- Two of these squeeze a fuel cell stack between them; 120 a year. Origin on the stack's axis at the sealing face, x across, y up, millimetres.
- Cells: 150 wide, 60 high, behind a soft gasket, pressing evenly with 3.8 kN. The face must stay flat.
- Six M4 tie rods at (±80, ±20) and (0, ±34), 630 N each.
- Two insulating dowels, 4 mm, at (66, ±11), to line up the cells.
- Hydrogen port at (-66, 0), with a 6 mm plastic liner. A valve seals round it on the outer face, with M3 screws 12 above and below.
- The drone's frame lies at y = 40; M4 screws come down at x ±24, 6 behind the sealing face.
- A fan shroud lies at y = -31; M4 screws come up at x ±66, also 6 behind.
- Damp air; it flies, so mass counts.

Stiffness for little mass decides this piece. I mill it from 6061-T6 plate, 12 mm thick, so that the edge threads for frame and shroud sit in the middle of the thickness with metal on both sides.

Eight pockets, 9 mm deep, lighten the outer face and leave a floor of at least 2.8 mm behind the sealing face. Bending peaks 25 mm from the middle at 1,260 N x 55 mm - 25.2 N/mm x 50² / 2 = 38 N m. The ribbed section there sees about 94 MPa, a third of yield.

It is strong enough, but it bends. With 69 GPa, 3,330 mm⁴ across the pockets and 8,930 mm⁴ where the plate is solid, an even load bows the middle 0.33 mm away from the cells, measured against their edges at x = ±75: 0.287 mm comes from the pocketed lengths and 0.047 mm from the solid ones. The gasket is squeezed by only 0.4 mm, so a plate milled flat would press too little in the middle and too much at the edges. The sealing face therefore has a crown across x, 0.33 mm higher in the middle than at x = ±75, and the rods pull it flat. Its seven flats follow the bending line within 0.01 mm.

The crown leaves the plate 0.27 mm thinner at the hydrogen port. I ask the liner's designer to shorten the liner by as much, or it would hold the valve off its seal.

The body is 172 x 62 mm. Two lugs carry the middle rods past the cells, and two wider ones reach the frame. Outline and pocket corners have a 3.5 mm radius, so a 6 mm cutter goes round them. Dowel holes are 0.04 mm under size for a press fit. Anodising protects against the damp.

The part in CadQuery (millimetres):

```python
"""End plate. The cells bear on z = 0, and y is up."""

import cadquery as cq

ARM_Z = 422
PLATE_T = 3
SOCKET_H = 30
LOWER_Z = ARM_Z - SOCKET_H / 2 - PLATE_T
STACK_Z = 364
END_PLATE, END_LUG_X, END_LUG_W, END_RADIUS = (172, 62, 12), 24, 14, 3.5
END_TAP_DEPTH, VALVE_TAP_DEPTH = 9.5, 8
END_POCKET, END_POCKETS_X, END_POCKET_Y = (20, 25, 9), (17.5, 40.5), 14
CROWN = [(10, 0), (30, 0.05), (50, 0.155), (90, 0.44)]  # x and z of the sealing face, which the tie rods pull flat
TIE_ROD = (80, 20)
MIDDLE_ROD_Z = 34
MIDDLE_LUG = (11, 78)
PORT_X = 66
VALVE_SCREW_Z = 12
PORT_LINER_D = 6  # a PTFE tube lines each wet port, from the collector to the valve
STACK_PINS = [(PORT_X, -11), (PORT_X, 11)]
STACK_PIN_D = 4
STACK_PIN_HOLE, STACK_PIN_DEPTH = STACK_PIN_D - 0.04, 7
SHROUD_SCREW_X = 66
M4_CLEAR = 4.5
SIDES = (-1, 1)


def four(x, y):
    return [(i * x, j * y) for i in SIDES for j in SIDES]


def bore(plane, origin, places, d, depth):
    """Holes that run from each place along the plane's normal, or against it if the depth is negative."""
    return cq.Workplane(plane, origin=origin).pushPoints(places).circle(d / 2).extrude(depth)


TIE_RODS = [*four(*TIE_ROD), *[(0, s * MIDDLE_ROD_Z) for s in SIDES]]


def end_plate_blank(thickness, radius=END_RADIUS):
    lug_h = LOWER_Z - STACK_Z
    lugs = (
        cq.Workplane("XY")
        .pushPoints([(s * END_LUG_X, lug_h / 2) for s in SIDES])
        .rect(END_LUG_W, lug_h)
        .extrude(thickness)
    )
    middle_lug = cq.Workplane("XY").rect(*MIDDLE_LUG).extrude(thickness)
    blank = cq.Workplane("XY").rect(*END_PLATE[:2]).extrude(thickness).union(lugs).union(middle_lug)
    return blank.edges("|Z").fillet(radius)


END_POCKET_CENTRES = sorted(point for x in END_POCKETS_X for point in four(x, END_POCKET_Y))

_, height, t = END_PLATE
pockets = (
    cq.Workplane("XY", origin=(0, 0, t))
    .pushPoints(END_POCKET_CENTRES)
    .rect(END_POCKET[0], END_POCKET[1])
    .extrude(-END_POCKET[2])
    .edges("|Z")
    .fillet(END_RADIUS)
)
plate = (
    end_plate_blank(t)
    .cut(pockets)
    .cut(bore("XY", (0, 0, 0), TIE_RODS, M4_CLEAR, t))
    .cut(bore("XY", (0, 0, 0), [(-PORT_X, 0)], PORT_LINER_D, t))
    .cut(bore("XY", (0, 0, 0), STACK_PINS, STACK_PIN_HOLE, STACK_PIN_DEPTH))
    .cut(bore("XY", (0, 0, t), [(-PORT_X, s * VALVE_SCREW_Z) for s in SIDES], 3, -VALVE_TAP_DEPTH))
    .cut(bore("XZ", (0, LOWER_Z - STACK_Z, t / 2), [(s * END_LUG_X, 0) for s in SIDES], 4, END_TAP_DEPTH))
    .cut(bore("XZ", (0, -height / 2, t / 2), [(s * SHROUD_SCREW_X, 0) for s in SIDES], 4, -END_TAP_DEPTH))
)
for s in SIDES:  # the crown falls away to each side
    crown = (
        cq.Workplane("XZ")
        .polyline([(s * x, z) for x, z in [*CROWN, (CROWN[-1][0], -1), (CROWN[0][0], -1)]])
        .close()
        .extrude(height, both=True)
    )
    plate = plate.cut(crown)

result = plate
```
